Two ball bearings for a reducer's input shaft are pressed side by side into an aluminium elbow housing, with only 0.01 mm of interference. The housing gets some 40 °C warmer in use, and the bearings must not creep out.

- The bearings are 37 mm outside and fill their seat up to its mouth.
- The reducer's fixed ring is bolted over that mouth. Its end face is flat from 45 to 60 mm in diameter, in a 60 mm pilot bore.
- Eight M3 screws on a 54 mm circle hold it.
- There is 1 mm between the ring and the housing for this piece.
- A 28 mm collar on the shaft spins in the middle.
- The piece lies in the reducer's grease, where loose particles ruin the teeth.
- One for each arm, 400 a year.

Warmth undoes the press fit: 37 mm × 11 millionths × 40 °C gives 0.016 mm, more than the 0.01 mm of interference. So the outer rings need a stop at the seat's mouth.

A flat washer does it, held by screws that are there already. It is laser cut from 1 mm S235. At 59.6 mm outside it drops into the 60 mm pilot bore. The 33 mm hole covers the bearing's outer ring by 2 mm all round and clears the spinning collar by 2.5 mm. Eight 3.4 mm holes pass the reducer's screws, which clamp the washer between ring and housing.

Steel sheet keeps its thickness under that clamping, so the reducer stays square. The washer is tumbled after cutting to take off burrs and loose scale before it goes into the grease. It needs no coating there.

The part in FreeCAD (millimetres):

```python
"""J4 retainer."""

import FreeCAD as App
import Part
from FreeCAD import Vector

CLEAR = {3: 3.4, 4: 4.5, 5: 5.5, 6: 6.6, 8: 9, 10: 11, 12: 13.5}  # ISO 273 medium


class Hat:
    """Strain wave unit with a flanged flexspline and a crossed roller bearing."""

    def __init__(self, ring, ring_pcd, count, screw):
        self.ring = ring  # circular spline
        self.ring_pcd = ring_pcd
        self.count = count
        self.screw = screw


J4_UNIT = Hat(ring=60, ring_pcd=54, count=8, screw=3)
BEARINGS = {"686": (6, 13, 5), "688": (8, 16, 5), "6900": (10, 22, 6), "6805": (25, 37, 7), "6808": (40, 52, 7), "6812": (60, 78, 10)}
RETAINER_T = 1
unit = J4_UNIT
bearing = "6805"

washer = Part.makeCylinder(unit.ring / 2 - 0.2, RETAINER_T)
holes = [Part.makeCylinder(BEARINGS[bearing][1] / 2 - 2, RETAINER_T + 2, Vector(0, 0, -1))]
for i in range(unit.count):
    place = App.Rotation(Vector(0, 0, 1), i * 360 / unit.count).multVec(Vector(unit.ring_pcd / 2, 0, -1))
    holes.append(Part.makeCylinder(CLEAR[unit.screw] / 2, RETAINER_T + 2, place))
washer = washer.cut(holes)

result = washer
Part.show(result)
```
